- Carries a toy robot's right leg from hip to ankle and swings it outward by 24.4°.
- Datum: hip axis, leg closed; x toward the body's middle, y rearward, z up; mm.
- Hip pin: 4 mm steel, turning in the frame in front of y = -3.3 and in the back shell behind 9.5; its collar starts at y = 8.
- Ankle pin: 3 mm steel at (0, -34.5), turning in the foot in front of y = -9.3 and behind 10.3; collar from y = 6.
- Drive link: at y = 0.2 to 1.8, 3.9 mm hole centred on (11.9, 10.7), force up to 175 N when the foot is pulled sideways.
- Slide plate: its front face, at y = 2, runs close behind the link and keeps it on the strut's pin.
- A levelling bar, 2.8 thick and centred on y = 0, runs close beside the strut's line on the outer side. Its edge comes in to x = 2.7 and moves outward as the leg opens.
- Slots round the strut: 6.8 wide in the body, 6.6 in the foot.
- Abuse test: 67 N forward or back, 52 below the hip, for 10 s.
- 200,000 a year.

The levelling bar wants the same space as the strut, so the strut becomes a channel that hides it: 10 mm wide, 6.2 mm deep, with a 2 mm web from x = 3 to 5 and two 1.5 mm sides. The bar has 0.2 mm on each face.

The pull is worst just under the hip's hub: 67 N x 47 mm = 3,150 N mm on a section modulus of about 59 mm³, or 53 MPa. Acetal stands that for ten seconds in a plain section, and it slides well against the bar and the slots. But the hub's root on the rear face lies right there, and a sharp corner can double the stress of a forward pull to over 100 MPa, more than acetal's bending strength of about 90. So the root has a 1 mm radius, about a sixth of the strut's depth, which holds the rise to some 1.5 times, or 80 MPa.

The lever to the link is moulded on, 3 mm thick, and lies in front of the link's layer, with a 3.6 mm pin reaching through the eye. Long hubs, to y = 8 at the hip and ±6 at the ankle, grip the knurled pins in bores 0.06 mm undersize, and their ends stop the collars.

The piece is injection moulded, drawn along y, with one slide from the outer side for the channel.

CAD program (FreeCAD, mm):

```python
"""Right strut."""

import math
import FreeCAD as App
import Part
from FreeCAD import Vector

RIB_DRAFT = 0.6  # degrees, on ribs and bosses
LEAD_IN, PRESS = 0.4, 0.06  # the chamfer of a pin or its hole; by how much a bore is smaller than the knurled pin in it
HIP, ANKLE_Z = (23, 62), 27.5
STRUT_W, STRUT_Y, STRUT_WEB, CHANNEL_Y = 10, 3.1, 2, 1.6  # a channel that opens outward and hides the levelling bar; half its depth, outside and inside
HIP_PIN_D = 4
HIP_HUB_D = 8.4
HIP_HUB_Y = 8
HIP_HUB_FILLET = 1  # at the hub's root on the rear face, which a forward pull on the foot strains most
ANKLE_PIN_D = 3
ANKLE_HUB_D = 6.4
ANKLE_HUB_Y = 6
LEVER_Y = (-STRUT_Y, -0.1)
LINK_Y = (0.2, 1.8)
LINK_PIN_D = 3.6
LINK_EYE_D = 7
LEG_LEVER = 16
LEG_LEVER_WAY = 138
Y = Vector(0, 1, 0)


def tan(degrees):
    return math.tan(math.radians(degrees))


def polar(centre, radius, degrees):
    return centre[0] + radius * math.cos(math.radians(degrees)), centre[1] + radius * math.sin(math.radians(degrees))


def bearing(a, b):
    return math.degrees(math.atan2(b[1] - a[1], b[0] - a[0]))


def symmetric(half):
    """A whole outline from its +x half."""
    return [*half, *[(-x, z) for x, z in reversed(half)]]


def front(point, y):
    """A point (x, z) of the front view, at depth y."""
    return Vector(point[0], y, point[1])


def polygon(points):
    return Part.Face(Part.makePolygon([*points, points[0]]))


def tapered_bar(a, a_width, b, b_width, start, stop):
    """A bar between two round ends of different sizes."""
    turn = math.degrees(math.acos((a_width - b_width) / 2 / math.dist(a, b)))
    (a0, a1), (b0, b1) = [[front(polar(at, width / 2, bearing(a, b) + side * turn), start) for side in (1, -1)] for at, width in ((a, a_width), (b, b_width))]
    wire = Part.Wire([
        Part.Arc(a0, front(polar(a, a_width / 2, bearing(b, a)), start), a1).toShape(),
        Part.LineSegment(a1, b1).toShape(),
        Part.Arc(b1, front(polar(b, b_width / 2, bearing(a, b)), start), b0).toShape(),
        Part.LineSegment(b0, a0).toShape(),
    ])
    return Part.Face(wire).extrude(Vector(0, stop - start, 0))


def drafted_prism(points, way, draft):
    """A prism that narrows along way; its points run clockwise as seen from the narrow end."""
    axis = Vector(way).normalize()
    inset = way.Length * tan(draft)
    count = len(points)
    inward = [(points[(i + 1) % count] - points[i]).normalize().cross(axis) for i in range(count)]
    end = []
    for i, point in enumerate(points):
        m, n = inward[i - 1], inward[i]
        end.append(point + way + (m + n) * (inset / (1 + m.dot(n))))
    sides = [polygon([points[i - 1], points[i], end[i], end[i - 1]]) for i in range(count)]
    return Part.makeSolid(Part.Shell([polygon(points), polygon(end), *sides]))


def peg(centre, d, tip, root, draft=RIB_DRAFT):
    """A round post along y, d across at its tip and wider toward its root."""
    height = abs(tip - root)
    return Part.makeCone(d / 2 + height * tan(draft), d / 2, height, front(centre, root), Vector(0, tip - root, 0))


def pivot(centre, d, tip, root, lead=LEAD_IN):
    """A round pin along y, with a lead-in at its tip."""
    pin = Part.makeCylinder(d / 2, tip - lead - root, front(centre, root), Y)
    return pin.fuse(Part.makeCone(d / 2, d / 2 - lead, lead, front(centre, tip - lead), Y))


def bore(centre, d, mouth, floor, lead=LEAD_IN):
    """A round hole along y, with a lead-in at its mouth."""
    hole = Part.makeCylinder(d / 2, mouth - floor, front(centre, floor), Y)
    return hole.fuse(Part.makeCone(d / 2, d / 2 + lead, lead, front(centre, mouth - lead), Y))


LEG_PIN = polar((0, 0), LEG_LEVER, LEG_LEVER_WAY)
STRUT_FOOT = (0, ANKLE_Z - HIP[1])
STRUT_HEAD_D, STRUT_FOOT_D = STRUT_W + 1, ANKLE_HUB_D + 1


def strut_channel():
    """The room for the levelling bar, which a slide forms; it runs round both hubs."""
    hip, ankle, web, foot = HIP_HUB_D / 2, ANKLE_HUB_D / 2, STRUT_WEB - STRUT_W / 2, STRUT_FOOT[1]
    floor = [(ankle + 0.2, foot - 20), (ankle, foot + 1.3), (1.3, foot + ankle), (web + 1.1, foot + ankle + 0.3), (web, foot + 10), (web, -hip - 0.4), (1.7, -hip), (hip, -1.7), (hip + 0.2, 30)]
    half = CHANNEL_Y + 0.45
    panel = [Vector(39, y, z) for y, z in ((-half, foot - 25), (half, foot - 25), (half, 35), (-half, 35))]
    slide = drafted_prism(panel, Vector(web - 0.5 - 39, 0, 0), RIB_DRAFT)
    room = polygon([front(p, -5) for p in [*floor, (40, 30), (40, foot - 20)]]).extrude(Vector(0, 10, 0))
    return slide.common(room)


def make_left_strut():
    """Round the hip."""
    half, foot = STRUT_W / 2, STRUT_FOOT[1]
    depth = 2 * STRUT_Y
    narrowing = depth * tan(RIB_DRAFT)
    side = symmetric([(STRUT_FOOT_D / 2 - 0.1, foot), (half, foot + 11), (half, -10), (STRUT_HEAD_D / 2 - 0.1, 0)])
    strut = drafted_prism([front(p, -STRUT_Y) for p in side], Vector(0, depth, 0), RIB_DRAFT)
    ends = [Part.makeCone(d / 2, d / 2 - narrowing, depth, front(centre, -STRUT_Y), Y) for centre, d in (((0, 0), STRUT_HEAD_D), (STRUT_FOOT, STRUT_FOOT_D))]
    strut = strut.multiFuse(ends).removeSplitter()
    strut = strut.fuse(tapered_bar((0, 0), STRUT_HEAD_D - 0.4, LEG_PIN, LINK_EYE_D, *LEVER_Y)).removeSplitter()
    strut = strut.cut(strut_channel())

    hip_hub = peg((0, 0), HIP_HUB_D - 0.3, HIP_HUB_Y, STRUT_Y - 0.5)
    leg_pin = pivot(LEG_PIN, LINK_PIN_D, LINK_Y[1] + 0.1, -1, 0.3)
    strut = strut.multiFuse([hip_hub, leg_pin]).removeSplitter()
    hub_root = [
        e for e in strut.Edges
        if isinstance(e.Curve, Part.Circle)
        and e.Curve.Center.distanceToPoint(Vector(0, STRUT_Y, 0)) < 0.01
        and e.Curve.Radius < HIP_HUB_D / 2
    ]
    strut = strut.makeFillet(HIP_HUB_FILLET, hub_root)

    ankle_hubs = [peg(STRUT_FOOT, ANKLE_HUB_D - 0.2, way * ANKLE_HUB_Y, way * (STRUT_Y - 0.5)) for way in (1, -1)]
    strut = strut.multiFuse(ankle_hubs).removeSplitter()
    strut = strut.cut(bore((0, 0), HIP_PIN_D - PRESS, HIP_HUB_Y, -STRUT_Y - 1))
    strut = strut.cut(bore(STRUT_FOOT, ANKLE_PIN_D - PRESS, ANKLE_HUB_Y, -ANKLE_HUB_Y - 1, 0.3))
    return strut.removeSplitter()


result = make_left_strut().mirror(Vector(0, 0, 0), Vector(1, 0, 0))
Part.show(result)
```
